Two forward-looking proximity sensors sit at the front of a small camera quadcopter, and each needs a holder; that makes 600 a year. The airframe offers a round socket, 11 mm across, with an 8 mm hole right through its 7 mm depth, and its front face is the datum. The sensor is a round module, 12.9 mm across and 8.5 mm long, that looks straight ahead; its lead, with a plug that needs a 6 mm round way, runs back through the hole, while a connector hanging 8.6 mm above the hole's axis at the datum limits the height. The holder works outdoors and must keep the 1 g sensor in place through a 50 g landing shock.

The shock on the sensor is only 0.001 × 50 × 9.81 = 0.5 N, so fit and lead passage settle the shape. Everything is round about one axis, which suits turning from 6061 bar in two chuckings.

A 7.9 mm spigot, 6 mm long, enters the 8 mm hole with 0.05 mm all round for adhesive. A 6.2 mm way runs through it for the plug and leaves a 0.85 mm wall. The shoulder seats on the socket's face and sets the direction.

The cup is bored 13 mm for the sensor, which leaves 0.05 mm all round for adhesive. The sensor must be glued in, since nothing else keeps it from sliding out ahead. At 15.6 mm outside it has a 1.3 mm wall and passes 0.8 mm under the connector. Its length of 11 mm is a 2 mm floor, the 8.5 mm sensor and 0.5 mm of rim that stands ahead of the sensor's face. The rear edge is bevelled by 1 mm and the rim by 0.4 mm.

The part in CadQuery (millimetres):

```python
"""Sensor pod. Along z, with its shoulder on z = 0."""

import cadquery as cq

POD_D = 15.6
POD_L = 11
POD_SPIGOT = 8


def turned(outline):
    """A piece that is round about z, from its half section (radius, z)."""
    return cq.Workplane("XZ").polyline(outline).close().revolve(360, (0, 0), (0, 1))


POD_SPIGOT_L, POD_WAY, POD_BORE, POD_FLOOR = 6, 6.2, 13, 2  # a 4-way JST SH plug passes the way

r, spigot = POD_D / 2, POD_SPIGOT / 2 - 0.05

result = turned([
    (POD_WAY / 2, -POD_SPIGOT_L),
    (spigot - 0.3, -POD_SPIGOT_L),
    (spigot, 0.3 - POD_SPIGOT_L),
    (spigot, 0),
    (r - 1, 0),
    (r, 1),
    (r, POD_L - 0.4),
    (r - 0.4, POD_L),
    (POD_BORE / 2, POD_L),
    (POD_BORE / 2, POD_FLOOR),
    (POD_WAY / 2, POD_FLOOR),
])
```
